Two of these hooks, one on each side, hold a disposable tip in a pipette, so 40,000 are needed a year. Each swings on an axis 10 mm from the tip's axis, in 3.1 mm bearings whose faces are 13.4 mm apart, and snaps under a flange 23.5 mm across and 4 thick, with its underside 21 mm below the pivot; the flange is pushed in from below and must not rock, and each hook carries up to 43 N. A spring, 2.6 mm inside and 6 long, pushes outward from a seat 6.6 mm off the tip's axis, 5.5 above the pivot, to shut the hook, a wedge opens it by moving its inner face, 12 mm off the tip's axis, 0.75 mm outward 9 mm below the pivot, and the housing leaves 5.6 mm outward from the pivot at the flange's height, swing included.

A tip pulled straight down should tighten its own hold. The middle of the barb therefore bears 10.8 mm or more from the tip's axis, outside the pivot at 10 mm, and a pull there swings the hook inward.

- The hook is injection moulded in PBT-GF30, for stiffness in a thin arm. Its 3 mm trunnions see 43 / (2 × 7.1) = 3 MPa.
- The barb is 13 mm wide and curved with the flange, so it supports an arc and not a point. Below, it flares outward, and the entering flange spreads the hooks.
- The arm is 1.6 mm thick in the middle and thinner toward its sides, to follow the housing. Even with the load at the barb's inner edge it sees about 43 × 3.8 / 4.2 = 39 MPa.
- The wedge's 0.75 mm becomes 1.7 mm at the barb, more than its 0.95 mm hold.
- A tail above the pivot has a 2.2 mm peg for the spring.

The model, in CadQuery:

```python
"""Flange hook. It swings about y on trunnions in both shells; +x is outward."""

import cadquery as cq

FLANGE_Z = (8, 12)
HOOK_X, HOOK_Z, HOOK_T, HOOK_IN, HOOK_BARB, HOOK_TAIL, HOOK_SPRING_Z, TRUNNION = 10, 29, 13, 12, 10.8, 12.6, 34.5, 3

inner, tail, half = HOOK_IN - HOOK_X, HOOK_TAIL - HOOK_X, HOOK_T / 2
catch, spring, outer = FLANGE_Z[0] - 0.12 - HOOK_Z, HOOK_SPRING_Z - HOOK_Z, inner + 1.6

hook = (
    cq.Workplane("XZ")
    .moveTo(0, -2)
    .lineTo(inner - 1, -2)
    .lineTo(inner, -3)
    .lineTo(inner, catch)
    .lineTo(-1, catch)
    .lineTo(-1, catch - 4)
    .lineTo(outer - 0.3, catch - 4)
    .lineTo(outer, catch - 1)
    .lineTo(outer, 2)
    .lineTo(0, 2)
    .threePointArc((-2, 0), (0, -2))
    .close()
    .extrude(half, both=True)
)

# its back follows the shell
back = (
    cq.Workplane("XY")
    .polyline([(-3, -half), (inner + 0.9, -half), (outer + 0.1, -3), (outer + 0.1, 3), (inner + 0.9, half), (-3, half)])
    .close()
    .extrude(HOOK_Z, both=True)
)

barb = (
    cq.Workplane("YZ", origin=(-HOOK_X, 0, catch))
    .polyline([(0, -5), (HOOK_IN + 1, -5), (HOOK_BARB, -0.6), (HOOK_BARB, 1), (0, 1)])
    .close()
    .revolve(360, (0, 0), (0, 1))
)

tail_plate = cq.Workplane("XY", origin=(tail, -2.5, 2)).box(outer - tail, 5, spring, centered=False)
spring_pin = cq.Workplane("YZ", origin=(tail - 2.5, 0, spring)).circle(2.2 / 2).extrude(2.5)
trunnions = cq.Workplane("XZ").circle(TRUNNION / 2).extrude(half + TRUNNION, both=True)

result = hook.intersect(back).cut(barb).union(tail_plate).union(spring_pin).union(trunnions)
```
